It covers the control panel on a stabiliser's grip: the display is read through it, and the keys and a dial come through it. Origin at the dial's centre, x along the grip, y across, in mm. The panel falls 13° toward +x; the keys move along z, not square to it.
- Recess, 1 deep along z, symmetrical: half width 10.8 at x = −11.5, 14.2 at 11.5, 14.6 at 38.3; corners of 11, 40 and 6.5. The outside must be flush.
- Dial: 18 across.
- Round keys: 5 across at (11, 10), (18.5, 10) and (26, 10); 6.5 across at (16.5, −9.5).
- Oblong key: 4.6 along x, 8 along y, at (17, 0.6).
- Display: x 22.5 to 30.5, y −12 to 5. It should vanish when dark.
- The recess floor has a free 3.4 hole at (36, −6).
- Pocket knocks, sweat; 20,000 yearly.

Smoked polycarbonate lets a lit display through, hides a dark one and survives knocks. At this number it is moulded.

The sheet is 1 mm thick along z, which fills the recess flush, with a gap of 0.1 mm all round. It is bonded in.

The key holes run along z, as the keys do, and are 0.4 mm larger than the keys. Holes square to the sloping panel would take up more than half of that play. The dial's hole is 19.8 mm. That leaves a 1.5 mm rim at the narrow end, and beside the first round key and the 6.5 mm one there is about 1.2 mm. I accept all three because the recess floor supports them.

A gate on the edge would leave a mark in the close gap, and one on the front would show. So the sprue is on the back at (36, −6), clear of the display. Its 2.2 mm pip stands in the free hole, and the window still lies flat.

The model, in CadQuery:

```python
"""Panel window. The dial's centre, the brief's origin, lies here at x = 121.5, y = 0, z = 31.65."""

import math
import cadquery as cq

SPRUE_D = 2.2                           # the pip that a sprue is cut from, on a hidden face
PANEL_TOP, PANEL_AT, PANEL_TILT, WINDOW_T = 31.3, 123, 13, 1
WINDOW_END, WINDOW_SPRUE = 159.8, (157.5, -6)   # the window's sprue, and the shell's hole under it
DIAL_AT = 121.5
DIAL_D = 18.6                           # the dial's 18, and 0.3 of play all round
PANEL_KEYS = [(147.5, 10, 5), (140, 10, 5), (132.5, 10, 5), (138, -9.5, 6.5)]            # along, across, diameter
GO_KEY = (138.5, 0.6, 4.6, 8)
UP = (0, 0, 1)


def tan(a):
    return math.tan(math.radians(a))


def panel_z(x):
    return PANEL_TOP - (x - PANEL_AT) * tan(PANEL_TILT)


def window_plan(play):
    half = [(110 + play, 10.8 - play, 11), (133, 14.2 - play, 40), (WINDOW_END - play, 14.6 - play, 6.5)]
    plan = (
        cq.Workplane("XY", origin=(0, 0, 15))
        .polyline([*((x, y) for x, y, r in half), *((x, -y) for x, y, r in half[::-1])]).close()
        .extrude(25)
    )
    for x, y, r in half:
        plan = plan.edges("|Z").filter(lambda e: abs(e.Center().x - x) < 0.01).fillet(r)
    return plan


def key_posts(more, z, height):
    x, y, w, long = GO_KEY
    posts = (
        cq.Workplane("XY", origin=(x, y, z))
        .box(w + 2 * more, long + 2 * more, height, centered=(True, True, False))
        .edges("|Z").fillet(w / 2 + more - 0.05)
    )
    for kx, ky, d in PANEL_KEYS:
        posts = posts.union(cq.Workplane("XY", origin=(kx, ky, z)).circle(d / 2 + more).extrude(height))
    return posts


def dial_shaft(d, z=15):
    return cq.Workplane("XY", origin=(DIAL_AT, 0, z)).circle(d / 2).extrude(25)


WINDOW_PIP = (*WINDOW_SPRUE, panel_z(WINDOW_END) - WINDOW_T)

sheet = (
    cq.Workplane("XZ")
    .polyline([
        (90, panel_z(90) - WINDOW_T), (175, panel_z(175) - WINDOW_T),
        (175, panel_z(175)), (90, panel_z(90)),
    ]).close()
    .extrude(30, both=True)
)
pip = cq.Solid.makeCone(
    SPRUE_D / 2, SPRUE_D / 2 + WINDOW_T * tan(3), WINDOW_T, cq.Vector(*WINDOW_PIP), cq.Vector(*UP)
)

result = (
    window_plan(0.1)
    .intersect(sheet)
    .cut(dial_shaft(DIAL_D + 1.2))
    .cut(key_posts(0.2, 15, 25))
    .union(cq.Workplane(obj=pip))
)
```
